Needed: the covering for part of the flat underside of a light drone's wing, four a year (one for each wing of two aircraft). x runs aft from the leading edge, y outward from the first rib's centre.

- Seven ribs at a pitch of 420 mm. Their faces are 8 mm wide, but 25 mm at y 0 (centred), at y 1,260, and at the outer end (y 2,496 to 2,521).
- The neighbouring cover shares the rib at y 0.
- In front, a rigid skin ends at x 90; at the rear, a solid strip lies from x 1,105 to 1,130.
- A locking screw with a 7.6 mm head goes in from below at x 350, y 2,491.
- On the left wing, a 1.8 mm aerial lead comes out at x 1,101, y 2,285, through a foot 36 mm across that is glued there.
- Air pressure up to 50 Pa; sun; -60 to 50 °C.
- As light as possible.

Weight decides here, so the cover is polyester film 0.036 mm thick. Its 2.52 × 1.06 m weigh about 133 g, and heat draws it tight once it is bonded. At 50 Pa, with 5 mm of sag between ribs, the pull is 50 × 0.42²/(8 × 0.005) = 220 N/m, or 6 MPa in the film.

It starts at x 70 and so laps 20 mm over the front skin. It runs to x 1,130 and bonds on the whole rear strip. At y 0 it stops on the rib's centre, which leaves each of the two covers 12.5 mm to bond on.

A 10 mm hole lets the screw's head through with 1.2 mm all round and ends just at the edge of the wide rib face. A 4 mm hole passes the aerial's lead. Both wings use the same cut, turned over, so the right one has a spare hole. A laser cuts it flat.

The part in OpenSCAD (millimetres):

```openscad
// Middle lower film.

$fn = 96;

LAMINATE = 1.5;
FILM = 0.036;  // polyester covering
LAP = 20;  // of the film on a leading edge
CHORD = 1130;
ROOT_Y = 100;
BAY = 420;
FILM_BAYS = 6;
// aerofoil: nose radius, and how far the leading edge shell reaches under the wing
NOSE_R = 18;
NOSE_LAND = 72;
SPAR_AT = [350, 60];
LOCK_IN = 30;  // locking screws, from the ends of an inner spar
AERIAL_X = 1101;
AERIAL_Y = 4905;

module plate(thickness) {
    linear_extrude(height = thickness, center = true)
        children();
}

// x along the chord, y outward from the first rib.
module lower_film(bays, end) {
    start = NOSE_R + NOSE_LAND - LAP;
    translate([start, 0])
        square([end - start, bays * BAY]);
}

plate(FILM)
    difference() {
        lower_film(FILM_BAYS, CHORD);
        translate([SPAR_AT[0], FILM_BAYS * BAY + LAMINATE / 2 - LOCK_IN])
            circle(5);  // for the locking screw
        translate([AERIAL_X, AERIAL_Y - ROOT_Y - FILM_BAYS * BAY])
            circle(2);
    }
```
